A battery pack must not slide about on the metal tray of a rover's electronics box.

- Pack: 80 x 140 x 72 mm, 1.5 kg, soft-wrapped, edges rounded to 4 mm.
- Datum: pack centre, z = 0 on the tray.
- Tray: two M4 threads at (0, ±86); screw heads, 8 mm across, at (32, 86) and (-32, 86).
- A circuit board begins at x = 46.
- Hold-down strap over the pack: 30 mm wide, its legs' inner faces at y = ±74. Its feet reach y = ±92, share the two M4 screws, and must stand level with the pack's underside.
- Shock: 2 g in any direction.
- The pack comes out from above for replacement.
- Box air may reach 45 °C.
- Quantity: 2 a year.

The strap holds the pack down, so the cradle only has to stop it sliding and keep its wrap off the metal. At 2 g that is 1.5 × 9.81 × 2 = 29.4 N, spread along a wall.

For two a year I print it in PETG, lying on its floor, without supports. PETG keeps its shape at 45 °C. The pocket is 81 x 141, half a millimetre larger than the pack on each side. The floor and walls are 3 mm, and the rim stands 20 mm high: enough to locate the pack and low enough to leave it easy to grip.

Outside it measures 87 x 147, which fits between the strap's legs and stays 2.5 mm from the circuit board. Two ears, 30 mm wide, run out under the strap's feet. They are as thick as the floor, so feet and pack stand at one level. The strap's own screws pass through them, and the cradle needs no others.

CAD program (CadQuery, mm):

```python
"""Battery cradle."""

import cadquery as cq

CLEAR = {3: 3.4, 4: 4.5, 5: 5.5, 6: 6.6}  # clearance holes
BATTERY = (80, 140, 72)
CRADLE_WALL, CRADLE_H, CRADLE_PLAY = 3, 20, 0.5
STRAP_W = 30
STRAP_T = 2
STRAP_SPAN = 148
STRAP_FOOT = 16
STRAP_HOLE_Y = 86
STRAP_HOLES = [(0, s * STRAP_HOLE_Y) for s in (-1, 1)]

pocket = (BATTERY[0] + 2 * CRADLE_PLAY, BATTERY[1] + 2 * CRADLE_PLAY)

# ears under the strap's feet
ears = (
    cq.Workplane("XY")
    .rect(STRAP_W, STRAP_SPAN + 2 * (STRAP_T + STRAP_FOOT))
    .extrude(CRADLE_WALL)
    .edges("|Z")
    .fillet(CRADLE_WALL)
)

cavity = (
    cq.Workplane("XY")
    .workplane(offset=CRADLE_WALL)
    .rect(*pocket)
    .extrude(CRADLE_H)
    .edges("|Z")
    .fillet(CRADLE_WALL)
)

cradle = (
    cq.Workplane("XY")
    .rect(pocket[0] + 2 * CRADLE_WALL, pocket[1] + 2 * CRADLE_WALL)
    .extrude(CRADLE_H)
    .edges("|Z")
    .fillet(2 * CRADLE_WALL)
    .union(ears)
    .cut(cavity)
    .faces(">Z")
    .workplane(origin=(0, 0, 0))
    .pushPoints(STRAP_HOLES)
    .hole(CLEAR[4])
)

result = cradle
```
